- Carries one shock absorber and the fixed stop beside it, where a swinging arm lands. One is needed on each side of the pedestal.
- Datum: the absorber's axis, square to the seat.
- The pedestal's wall is 43 mm to one side of that axis, parallel to it.
- The absorber has an M33 × 1.5 body that passes through, with a nut 41 mm across flats below.
- An M12 stop rod runs parallel to it, 45 mm toward the rear.
- Both screw into a block that lies on top, from 24 mm in front of the axis to 60 mm behind it, and 28 mm to each side.
- Load along the absorber: 7.1 kN, at one landing every 40 s.
- 400 a year, left and right together.

The seat is a bracket that stands out from the wall, so bending at its root sets the thickness. The root is 104 mm long: 7,100 N × 43 mm on 104 × 15² / 6 = 3,900 mm³ gives 78 MPa. In 12 mm plate it would be 122 MPa, too much for a weld struck every 40 s, so the plate is 15 mm S235.

It is 74 mm wide, from the wall to 31 mm beyond the axis, and carries the whole block. The absorber's hole is 34 mm and the rod's 13.5 mm. Both are plain clearance holes, because the block has the threads.

With nothing countersunk or tapped, the piece can be turned over, and one part serves left and right. It is laser-cut, the rod's hole is drilled, and its long edge is welded to the wall.

CAD program (FreeCAD, mm):

```python
"""Lower seat."""

import FreeCAD as App
import Part
from FreeCAD import Vector

M12 = (12, 1.75)
M33F = (33, 1.5)
CLEAR = {M12: 13.5}
STOP_Y = 155
SIDE_IN, SIDE_T = 100, 12
SIDE_OUT = SIDE_IN + SIDE_T
SEAT_T = 15
SEAT_W = 74
SEAT_FRONT = 28
LOWER_SEAT_L = 104
STOP_AT = 45
SEAT_OFFSET = SIDE_OUT + SEAT_W / 2 - STOP_Y
length = LOWER_SEAT_L

plate = Part.makeBox(length, SEAT_W, SEAT_T, Vector(-SEAT_FRONT, SEAT_OFFSET - SEAT_W / 2, 0))
plate = plate.makeFillet(2, [e for e in plate.Edges if e.BoundBox.ZLength > SEAT_T / 2])
plate = plate.cut(Part.makeCylinder(M33F[0] / 2 + 0.5, SEAT_T + 2, Vector(0, 0, -1)))
plate = plate.cut(Part.makeCylinder(CLEAR[M12] / 2, SEAT_T + 2, Vector(STOP_AT, 0, -1)))

result = plate
Part.show(result)
```
